Each of two solenoid valves in a boat's trim-tab pump closes a flat rubber disc on a seat that passes 1.3 L/min of transmission fluid when open. Heights are from the floor of the valve's 13 mm cavity in the aluminium body: a reamed 5.00 mm hole goes 4.2 mm down and brings pump oil at up to 25 bar, while above, the plunger's skirt, 8.3 mm inside and 9.9 mm outside, stops 1.5 mm up with the 5 mm disc recessed 1.8 mm inside it, and lifts 0.75 mm to open. An 8.7 N spring must keep the disc shut against 28 bar from the pump, and with 25 bar above the disc the coil can lift no more than about 19 N; 10,000 seats are needed a year.

Spring and coil together set the lip's size. At 2 mm outside, the spring resists 8.7 / 3.14 = 2.8 N/mm², or 28 bar, even if oil creeps to the outer edge. Lifting against 25 bar from above takes 2.5 × 3.14 + 8.7 = 17 N, just within the coil's pull.

The orifice is 1.6 mm, which leaves a lip 0.2 mm wide, backed by a 45° cone. A 2.5 mm bore from below keeps the narrow part under 2 mm long, so less pressure is lost.

The 10 mm collar is 1.5 mm thick and takes the plunger's skirt. The lip stands 2 mm above it and the rubber 1.8 mm, so the bite stays near 0.2 mm, however high the pressure. That leaves 0.55 mm of opening, or π × 1.6 × 0.55 = 2.8 mm², more than the orifice's 2.0 mm².

The 5.04 mm shank is a press fit against a push of 2.5 × 19.6 = 49 N. Brass C360 turns cleanly, and tumbling rounds the lip's edges.

CAD program (CadQuery, mm):

```python
"""Valve seat."""

from math import radians, tan
import cadquery as cq

SEAT_FIT = 0.04
LINK_D = 2.5
SEAT_D, SEAT_L, SEAT_COLLAR_D, SEAT_COLLAR_T, SEAT_H, SEAT_LIP_D, ORIFICE_D = 5, 4, 10, 1.5, 3.5, 2, 1.6
CONE_D = 6


def turned(*points):
    """A round piece, from the (diameter, z) corners of its half section."""
    return (
        cq.Workplane("XZ")
        .polyline([(d / 2, z) for d, z in points])
        .close()
        .revolve(360, (0, 0, 0), (0, 1, 0))
    )


SEAT = [(SEAT_D - 0.4, -SEAT_L), (SEAT_D + SEAT_FIT, 0.6 - SEAT_L), (SEAT_D + SEAT_FIT, 0), (SEAT_COLLAR_D, 0), (SEAT_COLLAR_D, SEAT_COLLAR_T), (CONE_D, SEAT_COLLAR_T), (SEAT_LIP_D, SEAT_H)]

# The link hole comes up from the bottom and ends in a 140 degree point
link_hole = turned(
    (0, -SEAT_L),
    (LINK_D, -SEAT_L),
    (LINK_D, SEAT_COLLAR_T),
    (0, SEAT_COLLAR_T + LINK_D / 2 * tan(radians(20))),
)

seat = turned((ORIFICE_D, -SEAT_L), *SEAT, (ORIFICE_D, SEAT_H)).cut(link_hole)

result = seat
```
